Turns a mower's height knob into lift of the 1 kg cutter. Datum: lawn under this vertical axis, x to the mower's right, mm. 279° clockwise must raise the cutter 41.

- Nut (glass-filled nylon, can't turn): bore 24.6, four teeth at 90°, 45° flanks, tips at radius 10.4 and 4.5 wide; the one on +x is 5.5. Tooth middle travels z 193 to 234. Highest, the nut's top is at z 241 and must stop there.
- Cutter motor: top reaches z 181.5.
- Housing lid: bore 16.15 at its top face, z 272, widening to 16.7 at its lower face, z 244.2. Water must stay out; O-ring 13.5 × 1.5.
- Knob: fills the bore above z 267.2, rests on z 272, and is held by a 4.2 × 13 screw, whose head sits on the knob at z 286 and which enters this part at z 283. With the teeth at z 215.5 its flat faces +x.

Hand-turned outdoors; 30,000 a year.

41 mm in 279° is a lead of 52.9 mm, so the thread is right-handed, with four steep grooves, one for each tooth. They leave 0.25 mm a side. One groove is 1 mm wider, like its tooth, and the stub has a single flat, so screw and knob fit only one way round.

Acetal slides well on glass-filled nylon without grease. Moulding forms grooves that would be slow to cut; four slides shape them. The thread is cored to 16.4 mm, which leaves about 2 mm under the grooves.

A 32 mm collar at z 241 stops the nut and, 0.2 mm under the lid, limits upward play. The thread ends at z 186, 4.5 mm above the motor.

The neck steps down to 13.9 mm at z 265. The O-ring sits there, shut in by the knob, so the mould needs no undercut groove.

So steep a lead runs back: 1 kg gives 0.08 N m, which the knob must hold.

The model, in FreeCAD:

```python
"""Height screw."""

import math
import FreeCAD as App
import Part
from FreeCAD import Vector

WALL = 3
BIG_PILOT = 3.3
BIG_DEEP = 11.5
CUT_LOW = 61
CUT_HIGH = 102
CLICKS, SETTINGS, SETTING_NOW = 40, 32, 17  # clicks in a turn of the knob, those that are used, and the one drawn
CLICK_RISE = (CUT_HIGH - CUT_LOW) / (SETTINGS - 1)
CUT_NOW = CUT_LOW + SETTING_NOW * CLICK_RISE
LEAD = CLICKS * CLICK_RISE
STARTS = 4
THREAD_R = 12
ROOT_R = 10
ROOT_W = 4.2
THREAD_Z = 186
COLLAR_Z = 241
COLLAR_R = 16
TOOTH_Z = 132
NECK_D = 16
NECK_TOP = 272


def oblong(w, d, x, z):
    corners = [Vector(x + sx * w / 2, sy * d / 2, z) for sx, sy in ((1, -1), (1, 1), (-1, 1), (-1, -1))]
    return Part.makePolygon(corners + corners[:1])


def shrink(z0, z1, draft):
    return abs(z1 - z0) * math.tan(math.radians(draft))


def peg(d, z0, z1, draft):
    direction = Vector(0, 0, 1 if z1 > z0 else -1)
    return Part.makeCone(d / 2, d / 2 - shrink(z0, z1, draft), abs(z1 - z0), Vector(0, 0, z0), direction)


def section(*points):
    """Half a section (radius, z), to revolve about z."""
    corners = [Vector(r, 0, z) for r, z in points]
    return Part.Face(Part.makePolygon(corners + corners[:1]))


STUB_D, STUB_FLAT, STUB_FOOT, STUB_TOP = 10.5, 4, 267.2, 283


def stub(play, foot):
    """The height screw's end with its flat, which the knob fits."""
    taper = shrink(foot, STUB_TOP, 0.55)
    grown = play + taper
    x, w = STUB_FLAT + grown - STUB_D, 2 * STUB_D
    flat = Part.makeLoft([oblong(w, w, x, foot), oblong(w - 2 * taper, w - 2 * taper, x, STUB_TOP)], True, True)
    return peg(STUB_D + 2 * grown, foot, STUB_TOP, 0.55).common(flat)


def helical(start, turn, inner, outer, play):
    """A length of one of the thread's grooves, with flanks of 45 degrees, less its play; it begins on +x. The first is wider, so that the screw enters the nut only one way round."""
    half = lambda r: (ROOT_W + (start == 0)) / 2 + r - ROOT_R - play
    corners = [Vector(inner, 0, -half(inner)), Vector(outer, 0, -half(outer)), Vector(outer, 0, half(outer)), Vector(inner, 0, half(inner))]
    flank = Part.makePolygon(corners + corners[:1])
    helix = Part.makeHelix(LEAD, LEAD * turn / 360, ROOT_R)
    return Part.Wire(helix).makePipeShell([flank], True, True)


def make_height_screw():
    """Less than one turn of it runs through all heights."""
    collar_top, start = COLLAR_Z + WALL, CUT_NOW + TOOTH_Z - LEAD
    screw = Part.makeCylinder(THREAD_R, COLLAR_Z - THREAD_Z, Vector(0, 0, THREAD_Z))
    for k in range(STARTS):
        groove = helical(k, 180, ROOT_R, THREAD_R + 0.3, 0)
        for half_turn in range(4):
            turned = groove.rotated(Vector(0, 0, 0), Vector(0, 0, 1), 360 * k / STARTS + 180 * half_turn)
            screw = screw.cut(turned.translated(Vector(0, 0, start + LEAD * half_turn / 2)))
    r = NECK_D / 2
    neck = section((0, COLLAR_Z), (COLLAR_R, COLLAR_Z), (COLLAR_R, collar_top), (r + 0.25, collar_top), (r + 0.05, NECK_TOP - 7), (r - 1.05, NECK_TOP - 7), (r - 1.05, STUB_FOOT - 0.1), (0, STUB_FOOT - 0.1))
    screw = screw.fuse(neck.revolve(Vector(0, 0, 0), Vector(0, 0, 1), 360))
    screw = screw.fuse(stub(0, STUB_FOOT - 1))
    for hole in (
        peg(16.4, THREAD_Z, COLLAR_Z - 1, 0.55),
        peg(10, COLLAR_Z - 2, NECK_TOP - 9.5, 0.6),
        peg(4.6, NECK_TOP - 10, STUB_TOP - BIG_DEEP - 2, 0.6),
        peg(BIG_PILOT + 0.1, STUB_TOP, STUB_TOP - BIG_DEEP, 0.6),
    ):
        screw = screw.cut(hole)
    return screw


result = make_height_screw()
Part.show(result)
```
